An infrared link in a robot's controller looks out through the end of its housing, and this part closes that opening while hiding the electronics. The datum is the middle of the housing's underside, with the end's outer face at x -47.9. The opening is 46.3 mm wide, from z 21 up to the roof's underside at z 37.1. Two pegs of 1.8 mm, 2.6 mm long, hang from the roof at x -42, y ±16. Below, a tub's rim lies at z 21, and just inside the end a tray's band, its face at x -46.16, reaches up to z 23. The circuit board's edge is at x -43, between z 24.4 and 26. The part goes in from below before the housing is closed, and carries no load. One a year will do.

What counts is that infrared passes and visible light mostly doesn't. A clear resin tinted dark with a dye that passes infrared does that, and printing suits a single piece. Common black resin won't do: it is often coloured with carbon black, which stops infrared too.

The pane is 46 mm wide and 1.44 mm thick, flush with the housing's end and 0.3 mm clear of the tray's band. At its top a flange 1.3 mm thick runs 9 mm inwards under the roof, with two 2 mm holes that drop over the pegs. The pegs place it sideways and lengthways, so it needs no glue.

Two ribs run down behind the pane and end at z 23.3, just above the tray's band. The pane itself ends 0.3 mm above the tub's rim. Once the housing is closed, band and rim keep the window from dropping off its pegs. The ribs stop 1.6 mm short of the board's edge, and they stiffen the thin pane too.

The part in OpenSCAD (millimetres):

```openscad
// Controller window. Dark filter for the infrared link. Its flange sits on two pegs under the roof; its ribs and the cover's rim keep it there, with a little play.

$fn = 96;

PITCH = 8;
BRICK = 9.6;
GAP = 0.2;
CLUTCH = 0.04;  // here it only adds to the wall thickness; nothing on this part is a press fit
WALL = 1.5 + CLUTCH;
PEG_HOLE = 2;
PLAY = 0.15;
RCX_L = 12 * PITCH - GAP;
RCX_H = 4 * BRICK;
RCX_SEAM = 21;
RCX_ROOF = 1.3;
WINDOW_W = 46;
WINDOW_FLANGE = 9;
WINDOW_PEGS = [[-42, -16], [-42, 16]];
TRAY_BAND = [18.5, 23];
eps = 0.01;

middle = (WINDOW_FLANGE - RCX_L) / 2;
ceiling = RCX_H - RCX_ROOF;
sill = RCX_SEAM + 2 * PLAY;
flange = ceiling - RCX_ROOF;
rib_bottom = TRAY_BAND[1] + 2 * PLAY;

// block centred on at, from height z0 up to z1
module oblong(length, width, z0, z1, at = [0, 0]) {
    translate([at[0], at[1], z0])
        linear_extrude(z1 - z0)
            square([length, width], center = true);
}

difference() {
    union() {
        difference() {
            oblong(WINDOW_FLANGE, WINDOW_W, sill, ceiling, [middle, 0]);
            oblong(WINDOW_FLANGE, 2 * WINDOW_W, sill - eps, flange, [middle + WALL - 0.1, 0]);
        }
        // ribs, sunk into the flange
        for (peg = WINDOW_PEGS)
            oblong(2.4, WALL, rib_bottom, flange + eps, [2.1 - RCX_L / 2, peg[1]]);
    }
    // peg holes
    for (peg = WINDOW_PEGS)
        translate([peg[0], peg[1], RCX_H - PITCH])
            cylinder(d = PEG_HOLE, h = PITCH);
}
```
